- Two points, one on each side of a spraying robot of up to 845 kg, where it is strapped down on a low-loader.
- Each hangs under the lower flange of a side girder, a folded 4 mm mild-steel channel, close to the web and, lengthwise, near the loaded machine's centre of gravity.
- It takes a shackle with a 19 mm pin and a 27 mm jaw. The shackle must swing freely under the flange.
- Pull: up to 5 kN, down and up to 45° forward or back. Straps are laid so that they don't pull sideways.
- Stays on the machine outdoors; coated together with the frame.
- 40 a year.

The pull stays in one plane, so a flat plate that stands in that plane is the simplest lug. It is laser-cut from 6 mm S235 and welded to the girder along its 60 mm upper edge.

The hole is 22 mm, which leaves a 19 mm pin 3 mm of play. It sits 70 mm below the flange to give the shackle room to swing. That lever sets the width. At 45°, 3.5 kN sideways along the plate × 70 mm bends the root with 69 MPa, and the downward part adds 10 MPa.

Below the hole, 19 mm of plate remain. Beside it the net section is 38 × 6 mm, or 22 MPa at the full 5 kN. The lower corners are rounded by 12 mm, and the upper ones stay square for the weld.

The part in OpenSCAD (millimetres):

```openscad
// Tie lug.

$fn = 96;

tie_lug = [60, 100, 6];
corner_r = 12;
hole_d = 22;
eps = 0.01;

w = tie_lug[0];
h = tie_lug[1];
t = tie_lug[2];

// A plate with its top edge on the x axis and its two lower corners rounded.
module outline() {
    hull() {
        for (x = [-1, 1])
            translate([x * (w / 2 - corner_r), corner_r - h])
                circle(r = corner_r);
        translate([-w / 2, -corner_r])
            square([w, corner_r]);
    }
}

difference() {
    linear_extrude(height = t, center = true)
        outline();
    translate([0, w / 2 - h, 0])
        cylinder(d = hole_d, h = t + 2 * eps, center = true);
}
```
